One side of a wheeled commode chair: front leg, armrest and rear leg. Heights are from the floor; fore-and-aft places are from the middle of the side.

- Leg axes 190 mm to front and rear; legs end at 132 mm. Arm axis at 671 mm.
- Curved washers and saddles fit a round 25.4 mm outside.
- Each leg end takes a castor expander for bores of 21 to 23 mm.
- M6 bolts: sideways through both legs at 349 and 399 mm; fore and aft through the rear leg at 528 and 578 mm.
- A 5 mm rivet, fore and aft, through each leg at 190 mm.
- Armrest pad held from below by two hidden 3 mm screws with 5.7 mm heads, 100 mm forward and 68 mm back.
- Loads: 400 N down anywhere on the arm; up to 60 N m rearward at the rear leg's upper bolts.
- Indoors, often wet; 40,000 a year.

One continuous tube gives both legs and the arm with no joint where the user pushes. I take 6063-T6, 25.4 × 2 mm: light, and safe in the wet once anodised. The wall follows from the castor. It leaves a 21.4 mm bore, while 2.5 mm would leave 20.4 mm, too tight for the expander.

The tube is bent soft, drilled in a jig, aged, polished and anodised. Both corners have a 56 mm radius, 2.2 diameters, and every hole is centred at least 34 mm from a bend.

For the pad, a 6.5 mm hole in the arm's lower wall lets the screw head in, and a 3.6 mm hole in the upper wall stops it, so the head bears inside the tube. That is the arm's weakest section. Over the rear screw, 400 N gives 33 N m over about 570 mm³, or 58 MPa. The rear leg sees more: 60 N m over about 515 mm³ at a bolt hole is 117 MPa. Yield is 170.

The part in CadQuery (millimetres):

```python
"""Side frame."""

import cadquery as cq

TUBE_D, BEND_R = 25.4, 56
SIDE_WALL = 2
TUBE_R = TUBE_D / 2
LEG_Y = 190
LEG_END_Z = 132
ARM_Z = 671
BOLT_PITCH = 50
BAR_BOLT_Z, BACK_BOLT_Z = [349 + k * BOLT_PITCH for k in (0, 1)], [528 + k * BOLT_PITCH for k in (0, 1)]
M6_HOLE = 6.6
RIVET_HOLE = 5.2
RIVET_Z = 190
CAP_SCREW_Y = (-100, 68)
SCREW_HOLE = 3.6
ACCESS_HOLE = 6.5
SIDES = (-1, 1)

path = (
    cq.Workplane("YZ")
    .moveTo(-LEG_Y, LEG_END_Z)
    .lineTo(-LEG_Y, ARM_Z - BEND_R)
    .tangentArcPoint((-LEG_Y + BEND_R, ARM_Z), relative=False)  # the front bend lies under the arm cap
    .lineTo(LEG_Y - BEND_R, ARM_Z)
    .tangentArcPoint((LEG_Y, ARM_Z - BEND_R), relative=False)
    .lineTo(LEG_Y, LEG_END_Z)
)

tube = (
    cq.Workplane("XY", origin=(0, -LEG_Y, LEG_END_Z))
    .circle(TUBE_R)
    .circle(TUBE_R - SIDE_WALL)
    .sweep(path)
)

bar_bolts = (
    cq.Workplane("YZ")
    .pushPoints([(s * LEG_Y, z) for s in SIDES for z in BAR_BOLT_Z])
    .circle(M6_HOLE / 2)
    .extrude(TUBE_R + 1, both=True)
)
back_bolts = (
    cq.Workplane("XZ", origin=(0, LEG_Y, 0))
    .pushPoints([(0, z) for z in BACK_BOLT_Z])
    .circle(M6_HOLE / 2)
    .extrude(TUBE_R + 1, both=True)
)
rivets = (
    cq.Workplane("XZ")
    .center(0, RIVET_Z)
    .circle(RIVET_HOLE / 2)
    .extrude(LEG_Y + TUBE_R + 1, both=True)
)

arm = cq.Workplane("XY", origin=(0, 0, ARM_Z)).pushPoints([(0, y) for y in CAP_SCREW_Y])
cap_screws = arm.circle(SCREW_HOLE / 2).extrude(TUBE_R + 1)
access = (
    cq.Workplane("XY", origin=(0, 0, ARM_Z))
    .pushPoints([(0, y) for y in CAP_SCREW_Y])
    .circle(ACCESS_HOLE / 2)
    .extrude(-(TUBE_R + 1))
)

result = tube.cut(bar_bolts).cut(back_bolts).cut(rivets).cut(cap_screws).cut(access)
```
